A toy robot's hand rolls on a hollow neck, and this cover of the gear box is its bearing. Distances run ahead of the wrist pin, heights from the roll axis. The box's front face is at 56 mm, 27 mm wide, from 11.3 mm below to 15.2 mm above; it has pilot holes 9.6 mm to each side and 7.4 mm below. The neck is 13 mm at 50 mm, narrows by 0.6° a side, and starts at an 18 mm pinion that gripping pulls forward with 25 N. The hand begins at 61.2 mm. A rack passes over the pinion, its back 11.2 mm up, from 43.5 to 48.5 mm, and must not lift. It leaves through the box's right side, seen from the front, which is open from 38.5 mm to the front and from 1.8 mm below to 13.6 mm above. A lug on the rack's front, from 9.3 to 11.2 mm up, reaches to 49.9 mm; at the end of the roll it stands 11.4 mm to the right, and it must be stopped just past that. 100,000 a year, in splashes.

The lid does five jobs: bearing, thrust face, rack guide, rack stop and side wall.

The plate is 4.5 mm thick, and a boss behind it lengthens the bearing to about 10 mm, which steadies the hand. The bore is 13.2 mm and follows the neck's taper, so the play stays 0.2 mm. The thrust rubs on a narrow land of 14.6 mm outside diameter. At 7 mm mean radius and friction of 0.2, 25 N costs only 35 N·mm of roll torque.

A bar reaches in over the rack, 0.19 to 0.24 mm behind its back because of the draft, and takes the force that parts the teeth. They mesh 1.9 mm deep, so they stay engaged. A flap fills the open side and leaves a slot for the rack's end. The slot ends at 48.7 mm, so the flap catches the rack's lug about 0.4 mm past the end of the roll.

Two screws sit low, as the rack fills the top. The lid pries about its lower edge, so each screw sees 25 × 11.3 / 3.9 / 2 = 36 N, and about 6 mm of full thread carries that. Clear polycarbonate is stiff and shows the gears.

CAD program (CadQuery, mm):

```python
"""Wrist lid."""

from math import radians, tan
import cadquery as cq

DRAFT = 0.6
TAPER = tan(radians(DRAFT))
PLAY = 0.2
THROUGH = 2.9
HEAD_ROOM = 5.6
RACK_Y = -46
I2_Z = 5.9
BOX_FRONT = -56
LID_FRONT = -60.5
BOX_HALF = 13.5
BOX_LOW, BOX_HIGH, BOX_SCREWS = -11.3, 15.2, [(-9.6, -7.4), (9.6, -7.4)]
NECK_D, RACK_HALF, RACK_BACK = 13, 2.5, 11.2
INSET, BEVEL = 0.1, 0.9


def plate(inset, a, b, draft):
    """The box's rounded outline, set in by inset, from y = a to y = b."""
    outline = (
        cq.Sketch()
        .rect(2 * (BOX_HALF - inset), BOX_HIGH - BOX_LOW - 2 * inset)
        .vertices()
        .fillet(1.5 - inset)
    )
    return (
        cq.Workplane("XZ", origin=(0, a, (BOX_LOW + BOX_HIGH) / 2))
        .placeSketch(outline)
        .extrude(a - b, taper=draft)
    )


def block(x0, x1, z0, z1, a, b):
    """A rectangle from y = a to y = b, narrowing by the draft."""
    return (
        cq.Workplane("XZ", origin=((x0 + x1) / 2, a, (z0 + z1) / 2))
        .rect(x1 - x0, z1 - z0)
        .extrude(a - b, taper=DRAFT)
    )


def disc(d, a, b):
    """A disc from y = a to y = b, narrowing by the draft."""
    return cq.Workplane("XZ", origin=(0, a, 0)).circle(d / 2).extrude(a - b, taper=DRAFT)


def make_wrist_lid():
    """The hand's bearing; it also closes the box's side and backs the rack."""
    neck = LID_FRONT + BEVEL
    screws = cq.Workplane("XZ", origin=(0, LID_FRONT, 0)).pushPoints(BOX_SCREWS)
    head_depth = BOX_FRONT - 1.8 - LID_FRONT
    heads = screws.circle((HEAD_ROOM - 0.4 + head_depth * TAPER) / 2).extrude(-head_depth, taper=DRAFT)
    holes = (
        cq.Workplane("XZ", origin=(0, LID_FRONT, 0))
        .pushPoints(BOX_SCREWS)
        .circle(THROUGH / 2)
        .extrude(LID_FRONT - BOX_FRONT)
    )
    return (
        plate(INSET, BOX_FRONT, neck, DRAFT)
        .union(plate(INSET + (BOX_FRONT - neck) * TAPER, neck, LID_FRONT, 45))
        .union(disc(NECK_D + 4, BOX_FRONT - 1, -50.7))
        .union(disc(NECK_D + 1.6, -51, -50.2))  # the grip's thrust rubs on this narrow land
        .union(block(BOX_HALF - 1.8, BOX_HALF - 0.05, I2_Z - 7.6, BOX_HIGH - 1.7, BOX_FRONT - 1, RACK_Y + 7.3))
        .union(block(-8, 9, RACK_BACK + 0.1, BOX_HIGH - 1.8, BOX_FRONT - 1, RACK_Y + 3))
        .cut(block(10, 15, 6.7, RACK_BACK + 0.3, RACK_Y + 8, RACK_Y - RACK_HALF - 0.2))
        .cut(block(-11.4, -1, 9.6, 13.2, LID_FRONT, BOX_FRONT - 1.8))
        .cut(block(1, 11.4, 9.6, 13.2, LID_FRONT, BOX_FRONT - 1.8))
        .cut(disc(NECK_D + PLAY, -50, LID_FRONT))
        .cut(heads)
        .cut(holes)
    )


result = make_wrist_lid()
```
